- Covers the outside of a robot arm's elbow, where people may touch it. One on each side of the elbow's fork; two a year.
- Datum: the elbow axis on the fork's flat outer face; y runs down the link, toward the shoulder.
- That face is 112 mm wide. Toward -y it ends in a half circle of 56 mm radius about the axis.
- M3 threads in that face at x = ±48, y = 37 mm.
- On one side a harness, 12 mm wide, comes out of the axis and runs down the link along y. Its top lies 10.5 mm off the face.
- On the other side lies a flange 104 mm across, centred on the axis. With its screw heads it stands 5.2 mm high.
- A duct that covers the harness further down starts at y = 46.5 mm.
- Light knocks only, indoors. It comes off for service.

With two pieces a year a mould is out of the question, so the cap is printed in ABS and painted. It is a shallow tray, 20 mm high with 2 mm walls, and it prints crown down. The crown lies flat on the bed, its 3 mm chamfer rises at 45°, and only the small seats of the screw heads have to bridge.

One shape serves both sides. The edge toward the duct, at y = 46 mm, has two cut-outs in one place. The first is 60 mm wide and 6 mm high and clears the flange, which reaches 6 mm past that edge. The second is 18 mm wide and 11 mm high and lets the harness out. Each side uses the one that it needs.

Two bosses reach down to the fork. Their screw heads are sunk until 4 mm of plastic is left under them, so short M3 screws do and no head stands out. In outline the cap narrows from 140 to 84 mm, with rounded corners.

The wall of the narrow end runs just outside the fork's rounded end, so a foot inside it carries that end: 16 mm wide, from y = -56 to -53 mm, and from the crown down to the fork's face. Without it the two bosses take every push there. A hand's 50 N at y = -58 mm, 95 mm from the screws, then bends their 9.6 mm tubes with 6.4 mm bore to 34 MPa, and ABS holds only about 20 MPa across its printed layers. The foot stands 1 mm clear of the flange, and prints without support.

The model, in CadQuery:

```python
"""Elbow cap."""

import cadquery as cq

LARGE_D = 112
GROOVE_W = 12
SUPPORT_T = 3
COVER_WALL = 2
COVER_H = 20
ELBOW_CAP = (140, 84, 46, 58)  # wide end, narrow end, below and above the axis
ELBOW_CAP_SCREW = (48, 37)
ELBOW_CAP_FOOT = (16, 3)  # inside the wall of the narrow end: width, thickness
DUCT_H = 14
BOTH = (-1, 1)


def block(x, y, z):
    """A box between the given pairs of coordinates."""
    return cq.Workplane(origin=(x[0], y[0], z[0])).box(x[1] - x[0], y[1] - y[0], z[1] - z[0], centered=False)


def about(size):
    return -size / 2, size / 2


ELBOW_CAP_SCREWS = [(side * ELBOW_CAP_SCREW[0], ELBOW_CAP_SCREW[1]) for side in BOTH]


def cover_bosses(cover, points, height):
    """A boss for each screw, which is sunk to 4 above the cheek."""
    bosses = cq.Workplane().pushPoints(points).circle(4.8).extrude(height)
    return (
        cover.union(bosses)
        .faces(">Z")
        .workplane(origin=(0, 0, height))
        .pushPoints(points)
        .cboreHole(3.6, 6.4, height - 4)
    )


def tray(outline, height, edge):
    """A shallow cover over an outline, open below."""
    return (
        cq.Workplane()
        .placeSketch(outline)
        .extrude(height)
        .faces(">Z")
        .edges()
        .chamfer(edge)
        .faces("<Z")
        .shell(-COVER_WALL, kind="intersection")
    )


SUPPORT_ROOM = about(60), (0, LARGE_D / 2), (0, SUPPORT_T + 3)  # for the support flange and its screws


def make_elbow_cap():
    wide, narrow, below, above = ELBOW_CAP
    points = [
        (-wide / 2, below),
        (-LARGE_D / 2 - 3, -16),
        (-narrow / 2, -above),
        (narrow / 2, -above),
        (LARGE_D / 2 + 3, -16),
        (wide / 2, below),
    ]
    outline = (
        cq.Sketch()
        .polygon(points + points[:1])
        .vertices(">>Y[1]")
        .fillet(30)
        .reset()
        .vertices(">Y")
        .fillet(6)
        .reset()
        .vertices("<Y")
        .fillet(22)
        .reset()
    )
    cap = cover_bosses(tray(outline, COVER_H, 3), ELBOW_CAP_SCREWS, COVER_H)
    foot_w, foot_t = ELBOW_CAP_FOOT
    return (
        cap
        .union(block(about(foot_w), (COVER_WALL - above, COVER_WALL - above + foot_t), (0, COVER_H - COVER_WALL)))  # rests on the fork, and spares the bosses
        .cut(block(about(GROOVE_W + 6), (below - 4, below + 1), (0, DUCT_H - 3)))
        .cut(block(*SUPPORT_ROOM))
    )


result = make_elbow_cap()
```
